This is the steel backbone inside the grip of a filter wrench. It carries the hand's pull to a swivel joint.

Datum: the swivel's M8 bolt, with x running back along the grip and y along the bolt. The lever's eye on the bolt is 16 mm long and 12.2 mm across. A disc spring beside it needs 0.8 mm. The bolt must be held at both ends of this stack. A 5.8 mm tie pin, parallel to the bolt, crosses at x = 13.

The plastic grip covers x = 29 to 167 and must not slip off or turn. It is at least 33 mm wide along y and 21 mm thick, except toward the butt: there its +y side comes in from 16 mm at x = 145 to 12.5 mm at x = 159.

The load is 250 N at x = 98, along y. The whole tool has to stay light. Build 50,000 a year.

A pull along y puts 24.5 N m on the swivel. One 16 × 3 mm strip would see about 1,020 MPa in bending. Two strips 19.8 mm apart carry it as a push and a pull of 1.24 kN, or 53 MPa beside the bolt hole. Each strip also bends under its half of the pull, 125 N, over the bare 29 mm from bolt to grip: up to 3.6 N m, or 151 MPa. With the 26 MPa of push or pull in the full section, that makes about 177 MPa at the grip's mouth, which hardened C45 bears easily.

So I bend one 16 × 3 mm C45 strip to a U, with legs 16.8 mm apart for eye and spring. It weighs about 0.12 kg. A progressive die pierces and bends it; it is then drilled in line, hardened and blackened.

The closed end reaches x = 162.5, with inside bends of 4.5 mm, 1.5 thicknesses. The +y leg slants in by 10° from about x = 137, because the grip narrows there and a straight leg would come too near its surface.

Each leg has an 8.2 mm bolt hole, a 6 mm hole for the tie pin, and three 6 mm holes at x = 45, 80 and 115 for the plastic to key into.

The model, in CadQuery:

```python
"""Handle frame."""

from math import cos, radians, sin
import cadquery as cq

pivot_hole = 6
lever_w = 16
bolt_hole = 8.2
leg_w, leg_t = 16, 3
cross_x = 13
frame_l, bow_r, bow_flat, bow_tilt, slant = 162.5, 4.5, 4.8, 7, 10
key_d, key_xs = 6, (45, 80, 115)
disc_fitted = 0.8


def polar(length, angle):
    return cq.Vector(length * cos(radians(angle)), length * sin(radians(angle)))


leg_gap = lever_w + disc_fitted
bow = polar(bow_flat, 90 + bow_tilt)
slant_flat = (leg_gap - 2 * bow_r - bow.y) / sin(radians(slant))
bow_x = frame_l - leg_t - bow_r

# centres of the three bends
bend_1 = cq.Vector(bow_x, bow_r - leg_gap / 2)
bend_2 = bend_1 + bow
bend_3 = bend_2 + polar(slant_flat, 180 - slant)


def bow_body(r):
    """The full body inside one side of the bent strip, with bends of radius r."""
    half_gap = leg_gap / 2 + r - bow_r
    profile = cq.Workplane("XY").moveTo(-leg_w / 2, -half_gap)
    for centre, a0, a1 in (
        (bend_1, -90, bow_tilt),
        (bend_2, bow_tilt, 90 - slant),
        (bend_3, 90 - slant, 90),
    ):
        start = centre + polar(r, a0)
        profile = profile.lineTo(start.x, start.y).threePointArc(
            centre + polar(r, (a0 + a1) / 2), centre + polar(r, a1)
        )
    return profile.lineTo(-leg_w / 2, half_gap).close().extrude(leg_w / 2, both=True)


def make_handle_frame():
    frame = bow_body(bow_r + leg_t).cut(bow_body(bow_r))
    rounded = (
        cq.Workplane("XZ")
        .center(frame_l / 2, 0)
        .slot2D(frame_l + leg_w, leg_w)
        .extrude(leg_gap, both=True)
    )
    holes = (
        cq.Workplane("XZ")
        .circle(bolt_hole / 2)
        .moveTo(cross_x, 0)
        .circle(pivot_hole / 2)
        .pushPoints([(x, 0) for x in key_xs])
        .circle(key_d / 2)
        .extrude(leg_gap, both=True)
    )
    return frame.intersect(rounded).cut(holes)


result = make_handle_frame()
```
